A floor robot's tank for dust and water needs a permanent, watertight top, 60,000 a year, that stands 12,000 Pa of suction, at which the relief valve of the emptying dock opens. In mm from the robot's axis and the tank's rim, the tank spans ±85 and runs from 48.7 behind the axis to an arc of radius 174.4, with 2 mm walls, partitions at -37 and 53.75, and dust between them; beside the filter, from 62 to 124 behind the axis, the second partition is open up to the rim; ribs in the robot hold the top down at height 2.3. It must take a filter collar of 13.6 × 71.6 centred at (61, 93), a 12.5 mm filling plug at (-52, 132), a latch with 2.2 mm screws at (±7, 129.5), a door with a 4 mm wide seal, squeezed by 0.6 mm, over the dust, hinged on 2 mm pins at 121.8 behind and 4.6 up between lugs 10 apart at ±30, and must close the skirt's 7.4 mm high opening beside the latch, which is 30 wide.

The ribs at 2.3 mm leave room for a 2 mm plate. I mould it in ABS, so that it can be welded to a tank of the same plastic. A low ring under it, notched for the two partitions, centres it inside the walls. If the plate lay flat on the walls and partitions, an ultrasonic weld would not be surely watertight. So a pointed ridge, 0.4 mm high and 0.8 mm wide, runs under it along the middle of each wall and of both partitions, and melts into the joint.

The dust opening is 78 × 58 mm; the partitions, the front edge and the door's hinge leave 5 to 6 mm of plate round it for the 4 mm seal. The filter's opening, 13 × 71 mm, and the 12 mm filling hole are both under size, so that their soft parts seal by being squeezed.

Behind the dust opening the 2 mm plate alone is too limp. It spans 89 mm between the partitions, with a free edge at the opening. Taken as simply supported on its other three sides, it bears 0.44 × 0.012 × 89² / 2² = 10 MPa, which ABS stands, but the free edge sags by 0.10 × 0.012 × 89⁴ / (2,200 × 2³) = 4 mm. The welds lessen that, the door's load and the open partition add to it, while the seal is squeezed by only 0.6 mm. The strip between the dust opening and the filter's is as limp. It is 7.5 mm wide and bridges the partition's 62 mm gap; simply supported, under some 17 N from door and suction, it sags by 5 × 17 × 62³ / (384 × 2,200 × 5) = 5 mm.

So the plate has two ribs under it, 10 mm deep, 1.4 mm thick at the plate and 1.2 mm at the tip. One runs under the strip, 50 mm from the axis and 4 mm clear of the filter, from the ring at the front to 130 mm behind the axis, so that both its ends lie beside standing partition. The other runs under the free edge, from the partition at -37 to the first rib. Together with 12 mm of plate its second moment of area is 410 mm⁴, so under some 40 N from plate and door it sags by 5 × 40 × 87³ / (384 × 2,200 × 410) = 0.4 mm; the first rib, which bears half of that besides its own load, sags by about 0.1 mm. Both together stay under the seal's 0.6 mm, and the suction presses the door after the plate. When the tank is tipped out by hand, some dust stays behind the ribs until it is tilted steeply or rinsed.

Two knuckles, 9.6 mm wide, carry the door's pins in 2.25 mm bores, made by side cores. Behind each a small post props the open door. The latch's bosses hang below the plate, cored 7 mm deep from above.

At the rear two curved walls rise to 6.8 mm above the rim, 0.6 mm short of the top of the skirt's opening, and close it on both sides of the latch. They stop 3 mm from the latch, which lets it move. At their other ends they run on round the tank's corners, because walls on the rear arc alone end 6 mm short of the tank's sides and leave a gap 5.4 mm high.

The model, in build123d:

```python
"""Tank lid. x and y start at the robot's axis, with y running backward; z starts at the floor, and the tank's rim is at z = 59."""

from functools import cache
from math import radians, tan
from build123d import *

THIN = 2
DRAFT, SKIN_DRAFT, DEEP_DRAFT = 1, 0.75, 0.6
BIG, SMALL = 2.9, 2.2  # thread-forming screws
PILOT = {BIG: 2.3, SMALL: 1.75}
BOSS = {BIG: 6, SMALL: 4.6}
SIDES = (1, -1)  # left, right
PLAY = 0.25  # running fit of a moulded bore
BODY_R = 175
UNDER = 11
TANK_HALF = 85
TANK_FRONT = 48.7
TANK_RIM = 59
TANK_TOP = TANK_RIM + THIN
FILTER = (55, 67, 58, 128)
WATER_WALL_X = -37
FILL = (-52, 132)
LATCH_SCREWS = [(-7, 129.5), (7, 129.5)]
BIN_MOUTH = (-31, 47, 55, 113)
DOOR_HINGE, DOOR_HINGE_X, DOOR_KNUCKLE, DOOR_PIN_L = (121.8, 63.6), 30, 2.4, 20
DOOR_REST = (133, 65.8)  # the edge that the open door lies on
BAY_OPEN = 66.4  # top of the tank's opening in the skirt


def disc(d, x=0, y=0):
    with BuildSketch() as s:
        with Locations((x, y)):
            Circle(d / 2)
    return s.sketch


def outline(*corners):
    """A polygon through (x, y), or (x, y, radius) for a rounded corner."""
    with BuildSketch() as s:
        with BuildLine():
            Polyline([c[:2] for c in corners], close=True)
        make_face()
        for x, y, r in (c for c in corners if len(c) > 2 and c[2]):
            fillet(s.vertices().sort_by_distance((x, y, 0))[0], r)
    return s.sketch


def rect(x0, x1, y0, y1, r=0):
    with BuildSketch() as s:
        with Locations(((x0 + x1) / 2, (y0 + y1) / 2)):
            RectangleRounded(abs(x1 - x0), abs(y1 - y0), r) if r else Rectangle(abs(x1 - x0), abs(y1 - y0))
    return s.sketch


def prism(sketch, z0, z1, taper=DRAFT, on=Plane.XY):
    """The sketch, laid at z0 and extruded to z1; it narrows toward z1 by the taper."""
    way = 1 if z1 > z0 else -1
    solid = Solid.extrude(sketch.face().moved(Pos(0, 0, z0)), (0, 0, z1 - z0))
    if taper:
        walls = [f for f in solid.faces() if abs(f.normal_at().Z) < 0.5]
        solid = solid.draft(walls, Plane((0, 0, z0), z_dir=(0, 0, way)), taper)
    return solid.moved(Location(on))


def peg(d, at, z0, z1, taper=DRAFT, on=Plane.XY):
    """A round boss, pin or hole, d across at z0."""
    base = Plane((at[0], at[1], z0), z_dir=(0, 0, 1 if z1 > z0 else -1))
    high = abs(z1 - z0)
    solid = Solid.make_cone(d / 2, d / 2 - high * tan(radians(taper)), high, base) if taper else Solid.make_cylinder(d / 2, high, base)
    return solid.moved(Location(on))


def turned(*profile, at=(0, 0), on=Plane.XY):
    """The profile of (radius, z) or (radius, z, corner radius), revolved about z."""
    return Solid.revolve(Plane.XZ * outline(*profile).face(), 360, Axis.Z).moved(Location(on) * Pos(*at))


def cut(*tools):
    add(list(tools), mode=Mode.SUBTRACT)


def fuse(*solids):
    add(list(solids))


def along_x(sketch, x0, x1, taper=0):
    """A sketch in y and z, extruded along x."""
    return prism(sketch, x0, x1, taper, Plane.YZ)


def window(width, height, u, v, r=0):
    return rect(u - width / 2, u + width / 2, v - height / 2, v + height / 2, r)


def both(a, b):
    """What two solids share."""
    return Compound(a.intersect(b).solids()).solid()


def lean(high, draft):
    return high * tan(radians(draft))


def boss(at, root, tip, screw=BIG, on=Plane.XY):
    return peg(BOSS[screw], at, tip, root, -DEEP_DRAFT, on)


def pilot(at, mouth, floor, screw=BIG, on=Plane.XY):
    """A cored hole for a thread-forming screw, with its lead-in."""
    r, step = PILOT[screw] / 2, 0.4 if floor > mouth else -0.4
    return turned((0, mouth), (r + 0.3, mouth), (r, mouth + step), (r - lean(abs(floor - mouth), 0.55), floor), (0, floor), at=at, on=on)


def rib(x0, x1, y0, y1, root, tip, draft=DEEP_DRAFT):
    """A rib that has this outline at its tip."""
    return prism(rect(x0, x1, y0, y1), tip, root, -draft)


def skin_r(z, inset=0):
    return BODY_R - inset - lean(z - UNDER, SKIN_DRAFT)


def tank_plan(inset=0):
    with BuildSketch() as s:
        add(rect(inset - TANK_HALF, TANK_HALF - inset, TANK_FRONT + inset, 200))
        Circle(skin_r(TANK_RIM) - inset, mode=Mode.INTERSECT)
        fillet(s.vertices(), 5 - inset)
    return s.sketch


def bin_mouth(grow=0):
    x0, x1, y0, y1 = BIN_MOUTH
    return rect(x0 - grow, x1 + grow, y0 - grow, y1 + grow, 4 + grow)


def filter_plan(grow=0):
    return rect(FILTER[0] - grow, FILTER[1] + grow, FILTER[2] - grow, FILTER[3] + grow, 1 + grow)


def door_knuckle(x0, x1, *profile):
    """A lug round the door's pin; the profile is in y and z from the pin."""
    lug = along_x(outline(*((DOOR_HINGE[0] + y, DOOR_HINGE[1] + z) for y, z in profile)), min(x0, x1) - 1, max(x0, x1) + 1)
    return both(lug, prism(rect(x0, x1, 100, 140), TANK_RIM, BAY_OPEN, DEEP_DRAFT))


def door_pin_cores(d):
    return {way: [along_x(disc(d, *DOOR_HINGE), s * (DOOR_HINGE_X - DOOR_PIN_L / 2 - 1), s * (TANK_HALF + 5))] for way, s in (("+X", 1), ("-X", -1))}


def tank_lid_cores():
    return door_pin_cores(2 + PLAY)


@cache
def make_tank_lid(cored=True):
    r, ridge, low = DOOR_KNUCKLE, TANK_RIM - 0.4, TANK_RIM - 10
    with BuildPart() as p:
        # a pointed ridge along the middle of the tank's walls and partitions, which melts into the weld
        fuse(prism(tank_plan(0.6), ridge, TANK_RIM + 1, 0).cut(prism(tank_plan(1.4), ridge - 1, TANK_TOP, 0)))
        chamfer(p.edges().group_by(Axis.Z)[0], 0.35)
        add(prism(tank_plan(), TANK_RIM, TANK_TOP, 0))
        within = prism(tank_plan(1), ridge - 1, TANK_TOP, 0)
        for x, y0, y1 in ((WATER_WALL_X, 40, 180), (FILTER[0] - 1.25, 40, FILTER[2] + 4), (FILTER[0] - 1.25, FILTER[3] - 4, 180)):  # the second partition is open beside the filter
            fuse(both(rib(x - 0.05, x + 0.05, y0, y1, TANK_RIM + 1, ridge, 41), within))
        locating = prism(tank_plan(THIN + 0.15), TANK_RIM - 1.5, TANK_RIM + 1, 0).cut(prism(tank_plan(THIN + 1.4), TANK_RIM - 2, TANK_TOP, 0))
        fuse(*locating.cut(*(prism(rect(x - 1.2, x + 1.2, 40, 180), TANK_RIM - 2, TANK_TOP, 0) for x in (WATER_WALL_X, FILTER[0] - 1.25))).solids())
        fuse(*(boss(at, TANK_RIM + 1, TANK_RIM - 6.5, SMALL) for at in LATCH_SCREWS))
        strip, edge = BIN_MOUTH[1] + 3, BIN_MOUTH[3] + 1.4  # ribs under the strip beside the filter and under the dust opening's rear edge bear the suction
        fuse(rib(strip - 0.6, strip + 0.6, TANK_FRONT + THIN + 0.8, FILTER[3] + 2, TANK_RIM + 1, low))
        fuse(rib(WATER_WALL_X + 1.2, strip, edge - 0.6, edge + 0.6, TANK_RIM + 1, low))
        wall = prism(tank_plan(0.2), TANK_TOP - 1, BAY_OPEN - 0.6).cut(prism(tank_plan(THIN), TANK_TOP - 2, BAY_OPEN, -DRAFT))
        for s in SIDES:  # a wall in the skirt's opening, on round the tank's corner, a post for the open door, and a knuckle
            fuse(both(wall, prism(rect(s * 18, s * 90, 146, 180), TANK_RIM, BAY_OPEN)))
            fuse(prism(window(1.6, 8, s * DOOR_HINGE_X, DOOR_REST[0] + 4), DOOR_REST[1], TANK_TOP - 1, -DRAFT))
            fuse(door_knuckle(s * DOOR_HINGE_X - 4.8, s * DOOR_HINGE_X + 4.8, (-r - 0.1, -3), (r + 0.1, -3), (r, 1), (1, r), (-1, r), (-r, 1)))
        cut(prism(filter_plan(0.5), TANK_RIM, TANK_TOP, 0), prism(bin_mouth(), TANK_RIM, TANK_TOP, 0), peg(12, FILL, TANK_RIM, TANK_TOP, 0))
        cut(*(pilot(at, TANK_TOP, TANK_RIM - 5, SMALL) for at in LATCH_SCREWS))
        if cored:
            cut(*sum(tank_lid_cores().values(), []))
    return p.part


result = make_tank_lid()
```
